A dealer's hoist must be able to take the 210 kg cutting head off a mulcher by a single point; allow 4.1 kN for a jerky lift. The eye stands on top of a steel tube that is 40 mm wide front to back with 4.5 mm corner radii. It takes a shackle with a 16 mm pin and ears 34 mm across. Another lug lies against one side of it and rises up to 12 mm above the tube, and the shackle's ears must swing clear of that. It stays on the machine in all weathers, and the yearly need is 120.

The shackle decides the height. Its ears reach 17 mm below the pin, so with the hole 42 mm above the tube they pass 13 mm over the neighbouring lug.

The hole is 18 mm for the 16 mm pin, in a round head of 22 mm radius. That leaves 13 mm of metal all round it. On 10 mm plate the section beside the hole is (44 - 18) × 10 = 260 mm², and 4.1 kN gives 16 MPa. The stress is low on purpose, since a hoist rarely pulls quite straight.

The foot narrows to 30 mm, because the tube's rounded corners leave only 31 mm of flat to weld on. At 30 × 10 mm it carries 14 MPa in a straight lift.

The neighbouring lug covers one of the foot's two 30 mm sides, so only the other side and the ends can be welded to the tube, and a pull away from the lug would tear that weld open from its root. A 4 mm fillet along the lug's top edge therefore ties the eye to the lug. If the hoist pulls 15° that way, 1.06 kN sideways at the top of the hole, 51 mm up, and 3.96 kN upward turn the eye about the foot's free side with 1.06 × 51 + 3.96 × 5 = 74 N·m. Over the plate's 10 mm that puts 7.4 kN on the fillet, or 88 MPa on its 30 × 2.8 mm throat, where a fillet in S355 bears about 240 MPa. Without it the foot's ends would have to hold the eye down, with 20 mm of weld at half the lever: three times the stress, 264 MPa. The shackle's ears pass 9 mm over the fillet.

It is a flat profile, laser-cut from S355 with the hole in the same cut, then welded on and powder-coated with the head.

CAD program (CadQuery, mm):

```python
"""Lifting eye."""

import cadquery as cq

HEAVY = 10

# Welded to the tube and, with a 4 mm fillet, to the top edge of the lug beside it; the welds are left out
eye = (
    cq.Workplane("YZ", origin=(-HEAVY / 2, 0, 0))
    .polyline([(-15, 0), (15, 0), (22, 42), (-22, 42)])
    .close()
    .extrude(HEAVY)
    .moveTo(0, 42)
    .circle(22)
    .extrude(HEAVY)
    .moveTo(0, 42)
    .circle(18 / 2)
    .cutThruAll()
)

result = eye
```
